A hand lever clamps the filter of an air cleaner by turning an 8 mm steel rod, on which two of these cams raise an aluminium seat. With heights taken from the rod's axis, the seat's underside must stand at 15 mm when clamped and come down to about 7 mm when released; the rod swings 184 degrees between its stops, and the clamped stop lies 10 degrees past the highest point so that the load holds it there. The floor is 9 mm below the axis, with a slot under each cam 18 mm along the rod and 28 mm across it; each cam carries about 85 N, should run without grease, and 600 are wanted a year.

A rise from 7 to 15 mm over half a turn is what a round disc gives when bored 4 mm off centre: its radius is 11 mm, so its top stands at 11 - 4 = 7 and 11 + 4 = 15 mm. No shaped cam is needed. I saw 16 mm slices from 22 mm acetal rod, which slides on aluminium dry, and drill them in a jig. That saves a mould at this number.

The 16 mm width leaves 1 mm on each side in the floor's slot, into which the cam dips when released.

The bore is 8.1 mm for the rod and leaves 3 mm of wall on its thin side. A 3 mm cross hole takes a pin through cam and rod. It runs at right angles to the offset, so it doesn't cut the thick part that carries the seat. The seat also rubs on the cam, up to 15 mm from the rod's axis. With 0.3 for dry friction, the torque is at most 85 × (4 + 0.3 × 15) = about 720 N mm.

The model, in build123d:

```python
"""Lift cam. The origin is the disc's centre on one end face; z runs along the rod, whose axis lies at y = -4, and +y points up when the cam is at its highest."""

from build123d import *

CAM_D = 22
CAM_W = 16
CAM_THROW = 4
CAM_PIN = (3, 16)
LEVER_D = 8
LEVER_PLAY = 0.2
ON_BASE = (Align.CENTER, Align.CENTER, Align.MIN)
HANGING = (Align.CENTER, Align.CENTER, Align.MAX)
UP = (0, 0, 1)
FRONT = (1, 0, 0)


def drill(planes, d, depth):
    """Holes that go into the work from each plane."""
    with Locations(*planes):
        Cylinder(d / 2, depth, align=HANGING, mode=Mode.SUBTRACT)


def level(points, z, way=UP):
    return [Plane((x, y, z), x_dir=FRONT, z_dir=way) for x, y in points]


CAM_BORE_AT, CAM_BORE_D = (0, -CAM_THROW), LEVER_D + LEVER_PLAY / 2
CAM_PIN_HOLE = Plane((CAM_D / 2, -CAM_THROW, CAM_W / 2), z_dir=FRONT)

with BuildPart() as piece:
    Cylinder(CAM_D / 2, CAM_W, align=ON_BASE)
    drill(level([CAM_BORE_AT], CAM_W), CAM_BORE_D, CAM_W)
    drill([CAM_PIN_HOLE], CAM_PIN[0], CAM_D)

result = piece.part
```
